Slack motor wires next to a propeller are a hazard. Please design the guard that keeps them in, round the stand of a small drone motor.

Datum: centre of the stand's foot, z toward the motor. The stand is 34 mm across and 17 high. It has three notches at 60, 180 and 300 degrees, each 4.4 mm wide and cut right through its 1 mm wall, with at least 1 mm free behind, open from z 9 to its top. The motor's 34 mm base screws down on that top. At 180 degrees the base has a wire outlet, 5 mm wide, that reaches out to a radius of 20.65 mm from z 17 to 21. Its spinning bell, 44.5 mm across, begins at z 21 and must never touch.

Three 1.3 mm wires, stacked side by side, make a half turn round the stand at a radius of about 19 mm, mostly between z 11 and 15. The guard should come off whenever the motor does, with no extra hardware. Motors hang either way up. 400 a year.

The motor already clamps down on the stand, so it can hold this part too. Three tongues, 4 mm wide, drop into the notches and fill them from z 9 to 17. The motor's base traps them there, which needs no screw and works either way up.

The guard itself is a ring of 44.5 mm outside diameter with a 1 mm wall, from z 9 to 20. That matches the bell's outline and leaves 1 mm to its spinning edge. Between ring and stand there is 4.25 mm for wires 1.3 mm thick, and the motor's wire outlet clears the ring by 0.6 mm. The three spokes to the tongues are only 1.5 mm high and lie at the bottom, so the wires pass over them.

It is sintered in PA12, lying flat so that the ring comes out round. The part carries only its own weight and the spring of the wires, so thin walls are enough.

The part in FreeCAD (millimetres):

```python
"""Lead cover. It keeps the slack of the motor's lead out of the propeller. The motor's base clamps its three tongues in the stand. Origin: as the stand's."""

import FreeCAD as App
import Part
from FreeCAD import Vector

MOTOR_D = 44.5
MOTOR_BASE_D = 34
STAND_H, STAND_WALL, SKIRT_Z, SKIRT_H = 17, 1, 9, 11
TONGUE_W = 4
TONGUE_ANGLES = (60, 180, 300)
Z = Vector(0, 0, 1)


def block(x0, x1, y0, y1, z0, z1):
    return Part.makeBox(x1 - x0, y1 - y0, z1 - z0, Vector(x0, y0, z0))


def sleeve(d, bore, length):
    return Part.makeCylinder(d / 2, length).cut(Part.makeCylinder(bore / 2, length))


r = MOTOR_BASE_D / 2
cover = sleeve(MOTOR_D, MOTOR_D - 2 * STAND_WALL, SKIRT_H).translated(Z * SKIRT_Z)
tongue = block(r - 1.5, MOTOR_D / 2 - 0.5, -TONGUE_W / 2, TONGUE_W / 2, SKIRT_Z, SKIRT_Z + 1.5).fuse(
    block(r - 1.5, r, -TONGUE_W / 2, TONGUE_W / 2, SKIRT_Z, STAND_H)
)
cover = cover.multiFuse([tongue.rotated(Vector(0, 0, 0), Z, a) for a in TONGUE_ANGLES])

result = cover.removeSplitter()
Part.show(result)
```
